Please design the frame that joins seat and backrest on an exercise bike. Datum: the corner where the seat line and the back line meet, on the centre plane. The back line rises 76° from the seat line's rearward extension.

- A support bar, 75 mm wide and 25 mm high, runs along the seat line, centred on it.
- Two cross plates, 200 mm long and 40 mm broad, lie on that bar, centred 86 and 216 mm ahead of the corner. The frame is welded to their undersides.
- The back cushion takes four M8 bolts, 205 and 355 mm up the back line and 52 mm to each side. It hides everything up to 550 mm.
- A cradle for the handrail is welded across the front, 57 mm up.

The rider pushes back with 750 N, parallel to the seat line, 356 mm up the back. Indoors, 20,000 a year.

The push has a lever of 356 x sin 76° = 345 mm, so 259 N m reaches the corner. One bent tube carries this with no weld at the bend, where the moment is full.

I use round S235 tube, 25 mm with a 3 mm wall. Its two legs share the moment, 130 N m each over 1,020 mm³, or 127 MPa, 54% of yield. The 25 mm also matches the support bar's height, so the cross plates lie flat on bar and tube alike.

The legs stand 52 mm from the centre, which clears the bar by 2 mm a side and puts the cushion's bolts straight through them, in 8.5 mm holes on straight lengths. The corner bends have a 50 mm radius, and a half circle of 52 mm closes the top about 460 mm up, hidden by the cushion. Both radii are about two diameters, which the tube bends without trouble. It is bent, drilled, welded and powder coated.

The model, in FreeCAD:

```python
"""Seat loop."""

import FreeCAD as App
import Part
from FreeCAD import Vector
from math import cos, radians, sin, tan

LOOP_D, LOOP_WALL, LOOP_Y, LOOP_FRONT, LOOP_CORNER, LOOP_BEND, LOOP_R, LOOP_RISE = 25, 3, 52, 150, -91, 76, 50, 396
BACK_BOLTS = (205, 355)
BOLT_HOLE = 8.5
LOOP_TANGENT = LOOP_R * tan(radians(LOOP_BEND / 2))

# The plane of the back: x up the legs, y across the loop, normal to the rear
BACK_X = Vector(-cos(radians(LOOP_BEND)), 0, sin(radians(LOOP_BEND)))
BACK_NORMAL = Vector(-sin(radians(LOOP_BEND)), 0, -cos(radians(LOOP_BEND)))


def on_back(x, y):
    """A point given in the plane of the back."""
    return BACK_X * x + Vector(0, y, 0)


def leg(y):
    """Points on the centre line of one leg: front end, bend start, middle and end, top."""
    half = radians(LOOP_BEND / 2)
    return [
        Vector(LOOP_FRONT - LOOP_CORNER, y, 0),
        Vector(LOOP_TANGENT, y, 0),
        Vector(LOOP_TANGENT - LOOP_R * sin(half), y, LOOP_R * (1 - cos(half))),
        on_back(LOOP_TANGENT, y),
        on_back(LOOP_RISE, y),
    ]


def route():
    """The centre line of the bent tube."""
    a, b = leg(-LOOP_Y), leg(LOOP_Y)
    crown = on_back(LOOP_RISE + LOOP_Y, 0)
    return Part.Wire([
        Part.LineSegment(a[0], a[1]).toShape(),
        Part.Arc(a[1], a[2], a[3]).toShape(),
        Part.LineSegment(a[3], a[4]).toShape(),
        Part.Arc(a[4], crown, b[4]).toShape(),
        Part.LineSegment(b[4], b[3]).toShape(),
        Part.Arc(b[3], b[2], b[1]).toShape(),
        Part.LineSegment(b[1], b[0]).toShape(),
    ])


def rod(radius):
    """A solid round bar along the centre line."""
    start = Vector(LOOP_FRONT - LOOP_CORNER, -LOOP_Y, 0)
    profile = Part.Wire([Part.Circle(start, Vector(1, 0, 0), radius).toShape()])
    return route().makePipeShell([profile], True, False, 1)


length = rod(LOOP_D / 2).cut(rod(LOOP_D / 2 - LOOP_WALL))

bores = [
    Part.makeCylinder(BOLT_HOLE / 2, 2 * LOOP_D, on_back(x, y) - BACK_NORMAL * LOOP_D, BACK_NORMAL)
    for x in BACK_BOLTS
    for y in (-LOOP_Y, LOOP_Y)
]

result = length.cut(bores)
Part.show(result)
```
